A pipette's stroke is set by a screw with the plunger rod running through it. One turn must move it 1 mm. Heights are from the top of its fixed nut, with the screw at its 10 µL setting; from there it goes down 9 mm, plus 0.75 mm of overrun at each end.

- Nut: M8 × 1, threaded 8.5 mm deep.
- Counter wheel at 1.8 to 8.6, turned by the screw: bore 8.4 mm, flats 7.3 apart, narrowing upward to 8.26 and 7.16. Two free wheels above it: bore 8.15 mm.
- Fixed sleeve at 22.5 to 37.2: bore 8.5 narrowing to 8.2 mm, in which a 5.6 × 1.5 O-ring on the screw drags.
- Thumbwheel: hexagonal bore from 39.2 up, 10.16 mm across flats there and widening upward to 10.55. Its floor at 39.2, with an 8.2 mm hole for the screw, ends the travel downward, and a roof at 58.2 ends it upward.
- Rod: 3 mm hexagon up to the stop plug, round above; slides 12 mm down from there and also turns the screw.
- Stop plug: M6 × 0.75, 11 mm long, lower face at 45.0, with an O-ring in a 6.2 mm bore above its thread.
- 65 N upward, 48 N mm; steam at 121 °C; 5,000 a year.

Free-cutting brass suits a long part with two threads and a broached hexagon, and it runs well in a metal nut. Nickel plating protects it from steam. It starts as 10 mm hexagon bar, so the head that slides in the thumbwheel needs no milling.

The M8 × 1 thread climbs only 2.5 degrees, so 65 N cannot turn it back. Two flats, 7 mm apart, run 29 mm up from the lower end. They cover the counter wheel through the whole travel and still leave two thirds of the thread's circumference.

Inside, the rod's hexagon is guided only between 38 and 46 mm from the lower end. The bore is 4.8 mm below that, so the broach cuts a short length. The O-ring groove, 5.6 mm at its floor, lies over this narrow part and has 1.0 mm of wall. Over the 4.8 mm bore it would have 0.4 mm.

The head is 8.5 mm high. It houses the plug's smooth O-ring bore and the start of its thread, which runs on 6 mm below the head.

The model, in CadQuery:

```python
"""Volume screw. Hollow M8 x 1 screw; its hexagon head slides in the thumbwheel, and an O-ring in its groove drags in the fixed sleeve.

Heights here are from the screw's lower end, which lies 9.05 mm below the nut's top at the 10 microlitre setting.
"""

from math import cos, radians
import cadquery as cq

DRAFT = 0.6
SPINDLE_D = 8
SPINDLE_FLATS = 7
FLAT_LENGTH = 29
SPINDLE_LENGTH, DRIVE_AF, DRIVE_H, SPINDLE_BORE, HEX_FROM, HEX_TO = 66.5, 10, 8.5, 4.8, 38, 46
PLUG_D = 6
PLUG_DRILL = 5.3
PLUG_ROOM = 14.5
PLUG_GLAND = 6.2
PLUG_GLAND_H = 5.2
DRAG_BORE = 5.6
DRAG_GROOVE_W = 2
DRAG_AT = 42.5
ROD_AF = 3


def turned(*points):
    """A round solid from its half section, as (diameter, height)."""
    return (
        cq.Workplane("XZ")
        .polyline([(d / 2, z) for d, z in points])
        .close()
        .revolve(360, (0, 0, 0), (0, 1, 0))
    )


def hexagon(across, z0, z1):
    """A hexagon prism from z0 to z1, by its width across flats, with corners on the x axis."""
    return cq.Workplane("XY", origin=(0, 0, z0)).polygon(6, across / cos(radians(30))).extrude(z1 - z0)


top, head = SPINDLE_LENGTH, SPINDLE_LENGTH - DRIVE_H
screw = turned((0, 0), (SPINDLE_D - 1.4, 0), (SPINDLE_D, 0.7), (SPINDLE_D, DRAG_AT), (DRAG_BORE, DRAG_AT),
               (DRAG_BORE, DRAG_AT + DRAG_GROOVE_W), (SPINDLE_D, DRAG_AT + DRAG_GROOVE_W), (SPINDLE_D, head), (0, head))
screw = (
    screw.union(hexagon(DRIVE_AF, head, top))
    .faces("<Z").workplane().hole(SPINDLE_BORE, HEX_FROM)
    .faces(">Z").workplane().hole(PLUG_DRILL, top - HEX_TO)
    .faces(">Z").workplane().hole(PLUG_D, PLUG_ROOM)
    .faces(">Z").workplane().hole(PLUG_GLAND, PLUG_GLAND_H)
    .cut(hexagon(ROD_AF + 0.1, HEX_FROM, HEX_TO))
)

# flats that turn the counter wheel
flats = (
    cq.Workplane("XY")
    .rarray(1, SPINDLE_FLATS + SPINDLE_D, 1, 2)
    .rect(SPINDLE_D, SPINDLE_D)
    .extrude(FLAT_LENGTH)
)

result = screw.cut(flats)
```
